- Closes the bay of two AAA cells in a toy's remote. Toy rules: opened only with a tool. Afterwards a fingernail should lift it.
- Datum: centre of the door's seat, on the outer face of the back; z inward, y toward the hinge side.
- Seat in the back: 51.9 x 23.9, 1.2 deep. Cells start at z 1.35.
- Two windows in the bay wall at x ±13, each 6.6 wide, from y 11.6 to 14.0, open above z 1.55.
- Screw boss at (0, -12.2), face at z 2.9, for a 2 x 7 tapping screw with a head 3.8 wide and 1.7 high.
- Pocket round the boss: 6.8 wide, from y -11.5 out through the flank, 2.9 deep.
- Load: 23 g of cells in a 1 m fall.
- Quantity: 500,000 a year.

A plate with hooks on one side and a single screw on the other meets the tool rule with one fastener. It is moulded in ABS, 51.5 x 23.55 x 1.2 mm, which leaves 0.2 mm at each end of the seat and lies flush.

Two tongues, 6 mm wide and 1.05 mm thick, reach 1.4 mm past the edge into the windows, 0.15 mm above their lower rim. Their tips are bevelled so that the door can be hooked in at a slant and swung shut.

Opposite them a lug thickens the plate to 2.9 mm, down to the boss. This gives depth to sink the screw head 1.8 mm, out of the way of fingers and table, with 1.1 mm left under it. The lug's outer edge continues as a 1.2 mm lip; the pocket behind it leaves 1.7 mm for a nail once the screw is out.

The part in build123d (millimetres):

```python
"""Battery door. Its outer face lies at z 0, with z inward and y toward the tongues. The centre of the seat, the brief's datum, lies at y = BAY_AT = -5.3 here."""

from build123d import *

UP = (Align.CENTER, Align.CENTER, Align.MIN)
WALL = 1.5
BOSS_D = 4.2
CLEAR_D = 2.2
AAA_L = 44.3
STRIP_T = 0.3
STUD_H = 0.6
SPRING_L = 4.2
BAY_X = AAA_L + SPRING_L + STUD_H + 2 * STRIP_T
BAY_Y = 23.6
BAY_AT = -5.3
BAY_WALL = 1.1
DOOR_T = 1.2
BAY_TOP, BAY_BOTTOM, SEAT_X = BAY_AT + BAY_Y / 2, BAY_AT - BAY_Y / 2, BAY_X / 2 + BAY_WALL
TONGUE_X, TONGUE_W = 13, 6
DOOR_SCREW_Y, DOOR_SCREW_Z, LUG_D, LUG_H, NAIL_LIP = BAY_BOTTOM - 0.4, 1.8, 6.2, 2.9, 1.2  # a toy's cells are reached only with a tool

with BuildPart() as part:
    with Locations((0, BAY_BOTTOM + 0.1)):
        Box(2 * SEAT_X - 0.4, BAY_Y - 0.05, DOOR_T, align=(Align.CENTER, Align.MIN, Align.MIN))
    with BuildSketch(Plane.YZ.offset(TONGUE_X), Plane.YZ.offset(-TONGUE_X)):
        edge, step = BAY_TOP + 0.05, WALL + 0.2
        Polygon((edge - 1.2, DOOR_T), (edge, DOOR_T), (edge, step), (edge + 1.1, step), (edge + 1.4, step + 0.3), (edge + 1.4, step + 1.05), (edge - 1.1, step + 1.05), align=None)
    extrude(amount=TONGUE_W / 2, both=True)
    # The lug sinks the head of the screw, and its lip gives a fingernail a hold
    with BuildSketch():
        with Locations((0, DOOR_SCREW_Y - NAIL_LIP)):
            RectangleRounded(LUG_D, LUG_D, 1.5)
    extrude(amount=DOOR_T)
    with Locations((0, DOOR_SCREW_Y, DOOR_T)):
        Cone(LUG_D / 2 - 0.02, LUG_D / 2 - 0.06, LUG_H - DOOR_T, align=UP)
    with Locations((0, DOOR_SCREW_Y)):
        Cylinder(CLEAR_D / 2, LUG_H, align=UP, mode=Mode.SUBTRACT)
        Cone(BOSS_D / 2, BOSS_D / 2 - 0.05, DOOR_SCREW_Z, align=UP, mode=Mode.SUBTRACT)

result = part.part
```
